Design the upper half of the drone's rear right shoulder, which closes over the root of a folding arm.

Datum: the pivot axis at the joint face of the lower half.
- Lower half: 20.8 mm wide with a round tip, pointing 35° rearward of straight out. Its pivot post ends 4.1 up and takes a 2 mm screw. A 1.4 mm screw comes from below, 24.5 inward along the shoulder, 5.8 toward the front.
- Arm root: radius 10.2, top at 4.8. Two noses on it, along the arm at radius 5.5 to 7.7, press up with 13 N each. With 40° flanks and 0.9 mm crests, they hold the arm in line with the shoulder and 133.5° forward.
- Arm: narrows from 10.2 either side of its axis at the pivot to 8.1 at 38 out. When it is open, a square corner on it, 5.7 inward of the pivot and 10.2 toward the rear, stops against the shoulder's rear wall.
- Five wires, up to 0.9 thick, stay on the shoulder's floor, 6.5 down.
- Inward room: 30 across.

Landing prises the shoulder open with 222 N mm. 100,000 a year.

The plate has to clamp the post, guide two noses and keep wires down, so I mould all three jobs into one ABS piece with a 1 mm wall and 2° of draft.

A 5.4 mm spigot rests on the post's top, which fixes the arm's end play at 0.2 mm however hard the screw is driven. The screw's head sits in a 4.6 mm well, below the surface.

Round it is a track, 11.4 to 15.6 mm across, with two pairs of grooves 133.5° apart. They are 0.55 mm deep. A nose sinks only 0.4 mm before it meets both flanks, so it centres without play.

The side walls are cut away where the arm sweeps. Inward they reach the joint face, where a 3.1 mm boss takes the second screw. Two screws 25 mm apart resist the prising.

A 0.9 mm rib comes down to 1.1 mm above the floor: room for a 0.9 mm wire, but not for one to climb over another.

CAD program (CadQuery, mm):

```python
"""Rear right plate, in the drone's coordinates: x to its right, y forward, z up.

The brief's datum, the pivot axis at the joint face, lies at (53.5, -64, 33).
"""

import math
import cadquery as cq

WALL = 1.0
RIB = 0.9
DRAFT, RIB_DRAFT = 2, 0.75
PLAY = 0.2
LEAD_IN = 0.3
PILOT = 1.1
BOSS = 3.1
PIVOT_CLEAR = 2.2
PIVOT_WELL = 4.6
PIVOT_X, PIVOT_Y = 53.5, -64
SWEEP = 35  # of the shoulders and the open arms, from the cross axis
FOLD = 133.5  # swing of a rear arm
UNDER = 25.5
SEAM = 33
SHOULDER_TOP = 40.5
SHOULDER_R, SHOULDER_LONG, SHOULDER_EDGE = 10.4, 44, 1.4
SHOULDER_IN = 25.5  # x at which the plate ends under the roof
FORK_HIGH = 38
PLATE = 1.0
STOP = 5.7  # behind the pivot, where the arm's corner meets the shoulder's wall
SHOULDER_SCREW = (-24.5, -5.8)
POST = 5.6
POST_TOP = 37.1
PIVOT_SEAT = 38.5
WIRE_GUIDE, WIRE_GAP = (-18, 0, 6), 1.1  # along, across and width of the rib that keeps the wires on the shoulder's floor; the room under it
DETENT_TRACK = (11.4, 15.6)
DETENT_GROOVE, DETENT_PRELOAD, DETENT_RAMP, DETENT_CREST = 0.4, 0.2, 40, 0.9  # the ramp is measured from the track
DETENT_ROUND = 0.4
ROOT_R = 10.2
ARM_NECK = (38, 8.1)
RIB_TOP = SHOULDER_TOP - 0.8  # bosses and ribs end inside the plate


def slope(degrees):
    return math.tan(math.radians(degrees))


def turned(point, degrees):
    """A point of the plan, turned about the origin."""
    c, s = math.cos(math.radians(degrees)), math.sin(math.radians(degrees))
    return (point[0] * c - point[1] * s, point[0] * s + point[1] * c)


def on_pivot(z):
    """A workplane at height z, facing up, with its origin on the pivot axis."""
    return cq.Workplane("XY", origin=(PIVOT_X, PIVOT_Y, z))


def on_shoulder(z):
    """A workplane at height z, facing down: x along and y across the shoulder, from its pivot."""
    along = (*turned((1, 0), -SWEEP), 0)
    return cq.Workplane(cq.Plane(origin=(PIVOT_X, PIVOT_Y, z), xDir=along, normal=(0, 0, -1)))


def shoulder_half(wall=0):
    """The shoulder from the seam to its bevelled face; with wall, the room inside."""
    lean = (SHOULDER_TOP - SEAM - SHOULDER_EDGE) * slope(DRAFT)
    levels = [
        (SEAM - wall, wall - wall * slope(DRAFT)),
        (SHOULDER_TOP - SHOULDER_EDGE - 0.4 * wall, wall + lean),
        (SHOULDER_TOP - wall, SHOULDER_EDGE + lean + 0.4 * wall),
    ]
    sections = []
    for z, inset in levels:
        r = SHOULDER_R - inset
        sections.append(
            on_shoulder(z)
            .moveTo(-SHOULDER_LONG, -r)
            .lineTo(0, -r)
            .threePointArc((r, 0), (0, r))
            .lineTo(-SHOULDER_LONG, r)
            .close()
            .val()
        )
    return cq.Workplane(obj=cq.Solid.makeLoft(sections, True))


def detent_ridge(crest, inner, outer, blunt):
    """A radial ridge on +x with its crest at that height; it cuts one of the plate's grooves."""
    deep, middle = DETENT_GROOVE + DETENT_PRELOAD + 2 * PLAY, sum(DETENT_TRACK) / 4
    sections = []
    for r in (inner, outer):
        half = blunt / 2 * r / middle
        run = deep / slope(DETENT_RAMP) * r / middle
        angle = math.atan2(deep, run)
        reach = DETENT_ROUND * math.tan(angle / 2)
        y, z = half + reach * math.cos(angle), crest - reach * math.sin(angle)
        sections.append(
            cq.Workplane("YZ", origin=(r, 0, 0))
            .moveTo(half + run, crest - deep)
            .lineTo(y, z)
            .tangentArcPoint((half - reach, crest), relative=False)
            .lineTo(reach - half, crest)
            .tangentArcPoint((-y, z), relative=False)
            .lineTo(-half - run, crest - deep)
            .close()
            .val()
        )
    return cq.Workplane(obj=cq.Solid.makeLoft(sections, True))


def detent_track():
    """The ring under a plate on which the noses run, grooved for the open and the folded arm."""
    relief = 0.15  # the noses bear on the flanks, clear of the groove's floor
    ridge = detent_ridge(
        FORK_HIGH + DETENT_GROOVE + relief,
        DETENT_TRACK[0] / 2 - 0.5,
        DETENT_TRACK[1] / 2 + 0.5,
        DETENT_CREST - 2 * relief / slope(DETENT_RAMP),
    )
    track = (
        on_pivot(FORK_HIGH)
        .circle(DETENT_TRACK[1] / 2)
        .circle(DETENT_TRACK[0] / 2)
        .extrude(RIB_TOP - FORK_HIGH)
    )
    for swing in (0, FOLD):
        for side in (0, 180):
            groove = ridge.rotate((0, 0, 0), (0, 0, 1), swing - SWEEP + side)
            track = track.cut(groove.translate((PIVOT_X, PIVOT_Y, 0)))
    return track


# the shell, ending in a drafted plane under the roof
low, high = SEAM - 2, SHOULDER_TOP + 1
roof_side = (
    cq.Workplane("XZ")
    .polyline([
        (0, low),
        (SHOULDER_IN + (low - SEAM) * slope(DRAFT), low),
        (SHOULDER_IN + (high - SEAM) * slope(DRAFT), high),
        (0, high),
    ])
    .close()
    .extrude(100)
)
plate = shoulder_half().cut(shoulder_half(PLATE)).cut(roof_side)

# what the arm sweeps of the shoulder's walls: from the open stop round to the folded arm's inner side
folded = [turned(p, -FOLD) for p in ((0, -ROOT_R), (ARM_NECK[0], -ARM_NECK[1]))]
fork = (
    on_shoulder(FORK_HIGH)
    .polyline([(14, 14), (-STOP, 14), (-STOP, 7.6), *folded, (14, -32)])
    .close()
    .extrude(FORK_HIGH - SEAM + 1, taper=-DRAFT)
)
plate = plate.cut(fork)

# the detent's track and the pivot's boss and post
plate = (
    plate.union(detent_track())
    .union(on_pivot(FORK_HIGH).circle(PIVOT_WELL / 2 + PLATE).extrude(RIB_TOP - FORK_HIGH))
    .union(on_pivot(POST_TOP).circle((POST - PLAY) / 2).extrude(FORK_HIGH - POST_TOP))
)

# the screw's boss
boss_high = RIB_TOP - SEAM
boss = (
    on_shoulder(SEAM)
    .center(*SHOULDER_SCREW)
    .circle(BOSS / 2)
    .workplane(offset=-boss_high)
    .circle(BOSS / 2 + boss_high * slope(RIB_DRAFT))
    .loft(ruled=True)
)

# the wire guide
guide_under = UNDER + WALL + WIRE_GAP
guide_high = RIB_TOP - guide_under
widening = 2 * guide_high * slope(0.6)
guide = (
    on_shoulder(guide_under)
    .center(*WIRE_GUIDE[:2])
    .rect(RIB, WIRE_GUIDE[2])
    .workplane(offset=-guide_high)
    .rect(RIB + widening, WIRE_GUIDE[2] + widening)
    .loft(ruled=True)
)
plate = plate.union(boss).union(guide)

# the pilot hole with its lead-in, from below, and the pivot's hole and well, from above
plate = (
    plate.copyWorkplane(on_shoulder(SEAM))
    .pushPoints([SHOULDER_SCREW])
    .cskHole(PILOT, PILOT + 2 * LEAD_IN, 90, depth=4.8)
    .copyWorkplane(on_pivot(SHOULDER_TOP))
    .pushPoints([(0, 0)])
    .cboreHole(PIVOT_CLEAR, PIVOT_WELL, SHOULDER_TOP - PIVOT_SEAT)
)

result = plate
```
